- One sheet of a servomotor's stator stack, 39 mm long in all. The stack carries twelve coils round a ten-pole magnet rotor.
- Outside: shrunk into a 55 mm aluminium seat with 0.09 mm of interference.
- Inside: the rotor is 30.2 mm across and needs 0.4 mm of air all round.
- Each tooth gets 54 turns of wire, 0.6 mm over its enamel, in layers, inside 0.2 mm tape. Finished coils nearly touch, so a winding needle can't pass between them.
- Two places at the rim, 15° either side of the top, must stay free down to 25.4 mm from the axis over a width of 6.5 mm: one for the phase cores and a screw's tip, one for the tips of two screws.
- The field alternates at 250 Hz in normal running, 417 Hz at most.
- Cost matters: about 1.56 million sheets a year.

With no lane for a needle, the ring has to open for winding. I lance the yoke between the teeth and leave a web 0.5 mm thick at the rim as a hinge. A slot of 0.6 x 2 mm under each web spreads the bend: opened by 30°, it stretches by 0.25 x 0.52 / 1.4 = 9%. There are eleven hinges; at the twelfth joint the web is punched away, and the chain ends there.

A progressive die stamps the sheet from 0.5 mm M400-50A. Thinner sheet would lose less at 250 Hz, but needs more strokes and costs more.

The outside is 55.09 mm and the bore 31 mm. Teeth are 4 mm wide, and the yoke is nearly as deep behind them. At the joints it is 3.1 mm deep; the hinge's slot leaves 2.5 mm of that, and the open joint 2 mm. Half a tooth's width, 2 mm, is enough there, as each side carries about half a tooth's flux. The slot mouths are 2.2 mm.

The two notches lie behind teeth, where the flux parts to both sides. They leave 1.8 mm of yoke, close to half a tooth's width.

The model, in build123d:

```python
"""Stator lamination. The yoke is lanced from each slot out to a hinge; where the chain's ends meet, the hinge's web is punched away."""

import math
from build123d import *

TEETH = 12
SHEET = 0.5
STATOR_OD = 55.09
STATOR_BORE = 31
TOOTH_W, SHOE_U, YOKE_U, SLOT_MOUTH, SLOT_R = 4, 16.3, 23.6, 2.2, 0.4
HINGE_WEB, HINGE_HOLE, SLIT, OPEN_JOINT = 0.5, 0.6, 0.01, 270  # the teeth hang together as a chain, which is opened out for winding
HINGE_L = 2  # each hinge's hole is a slot along the rim, so that the web bends over this length
HINGE_RADIUS = STATOR_OD / 2 - HINGE_WEB - HINGE_HOLE / 2
NOTCH_W, NOTCH_U, NOTCH_R = 6.5, 25.4, 1.6  # behind two teeth: the lead's way, and room for the tips of screws
TOOTH_PITCH = 360 / TEETH
TOOTH_ANGLES = [(k + 0.5) * TOOTH_PITCH for k in range(TEETH)]
LEAD_TOOTH, EARTH_TOOTH = TOOTH_ANGLES[2:4]  # the two with notches, 15° either side of the top (+y)


def polar(radius, angle, across=0):
    """The point at a radius and an angle, moved across its ray."""
    c, s = math.cos(math.radians(angle)), math.sin(math.radians(angle))
    return radius * c - across * s, radius * s + across * c


def slot_points():
    """A slot's corners from the shoe round to the other shoe; the slot lies along +x."""
    half = TOOTH_PITCH / 2
    side = [polar(u, half, -TOOTH_W / 2) for u in (SHOE_U, YOKE_U)]
    return [*side, (YOKE_U / math.cos(math.radians(half)), 0), *[(x, -y) for x, y in side[::-1]]]


def slot_outline():
    """A slot without its mouth."""
    with BuildSketch() as slot:
        Polygon((SHOE_U / math.cos(math.radians(TOOTH_PITCH / 2)), 0), *slot_points()[::-1], align=None)
        fillet([v for v in slot.vertices() if abs(v.Y) > 0.1], SLOT_R)
    return slot.sketch


def stack_outline():
    """The closed ring of twelve teeth, with its two notches."""
    with BuildSketch() as ring:
        Circle(STATOR_OD / 2)
        Circle(STATOR_BORE / 2, mode=Mode.SUBTRACT)
        with PolarLocations(0, TEETH):
            add(slot_outline(), mode=Mode.SUBTRACT)
        with PolarLocations(SHOE_U, TEETH):
            Rectangle(TOOTH_W, SLOT_MOUTH, mode=Mode.SUBTRACT)
        for angle in (LEAD_TOOTH, EARTH_TOOTH):
            with Locations(polar(NOTCH_U + NOTCH_W / 2, angle)):
                RectangleRounded(NOTCH_W, NOTCH_W, NOTCH_R, rotation=angle, mode=Mode.SUBTRACT)
    return ring.sketch


with BuildPart() as lamination:
    with BuildSketch():
        add(stack_outline())
        with PolarLocations(HINGE_RADIUS, TEETH):
            Rectangle(HINGE_RADIUS - YOKE_U, SLIT, align=(Align.MAX, Align.CENTER), mode=Mode.SUBTRACT)
        with PolarLocations(HINGE_RADIUS, TEETH - 1, OPEN_JOINT + TOOTH_PITCH, 360 - TOOTH_PITCH):
            SlotOverall(HINGE_L, HINGE_HOLE, rotation=90, mode=Mode.SUBTRACT)
        with Locations(polar(STATOR_OD / 2, OPEN_JOINT)):
            SlotOverall(2 * (HINGE_WEB + HINGE_HOLE), HINGE_HOLE, rotation=OPEN_JOINT, mode=Mode.SUBTRACT)
    extrude(amount=SHEET)

result = lamination.part
```
